The stand of an industrial robot has a square steel column welded to a floor plate. On two opposite sides, a pair of upright ribs must carry the tilting load from the column out to the floor anchors. Design the rib.

Measured from the corner where column face and floor plate meet:
- the column face is flat and upright, and the rib stands square to it;
- the floor plate, 25 mm thick, ends 305 mm out;
- the anchors lie 260 mm out, 208 mm to the side of the rib;
- the underside of the top plate is 575.5 mm up, and that plate ends 67 mm out.

Each rib takes 4.5 kN, up or down, at the anchors' distance, and should give less than 0.05 mm there. All neighbours are weldable mild steel. The stand is painted as a whole. 4,800 are needed a year.

A flat plate on edge is enough: 12 mm S235, laser-cut to its outline and welded along three edges. It runs the full 575.5 mm up the column, so it ties in the top plate as well. At the column, 4.5 kN x 260 mm = 1.2 kN m meets a section of 12 x 575 mm, which gives about 2 MPa. The depth is there for stiffness.

The foot is 262 mm long and so just reaches the anchors' line. Ending it earlier would leave the 25 mm floor plate to bend on its own over the rest. The top is 55 mm wide, which leaves 12 mm of the top plate outside it for the weld. A straight slope joins the two, as the outer corner would carry little. At the toe I keep a 12 mm upright edge, because a feather edge would burn away in welding.

The inner corner is left square, so the column's own seam has to stop at each rib.

The model, in CadQuery:

```python
"""Long gusset."""

import cadquery as cq

RISER_H = 630

FLOOR_T = 25
TOP_T = 29.5
COLUMN = 460
COLUMN_H = RISER_H - TOP_T - FLOOR_T
GUSSET_T = 12
GUSSET_TOP = 285
GUSSET_TOE = 12
LONG_GUSSET_REACH = 492

LONG_GUSSET = (
    cq.Workplane("XZ")
    .polyline([
        (0, 0),
        (LONG_GUSSET_REACH - COLUMN / 2, 0),
        (LONG_GUSSET_REACH - COLUMN / 2, GUSSET_TOE),
        (GUSSET_TOP - COLUMN / 2, COLUMN_H),
        (0, COLUMN_H),
    ])
    .close()
    .extrude(GUSSET_T / 2, both=True)
)

result = LONG_GUSSET
```
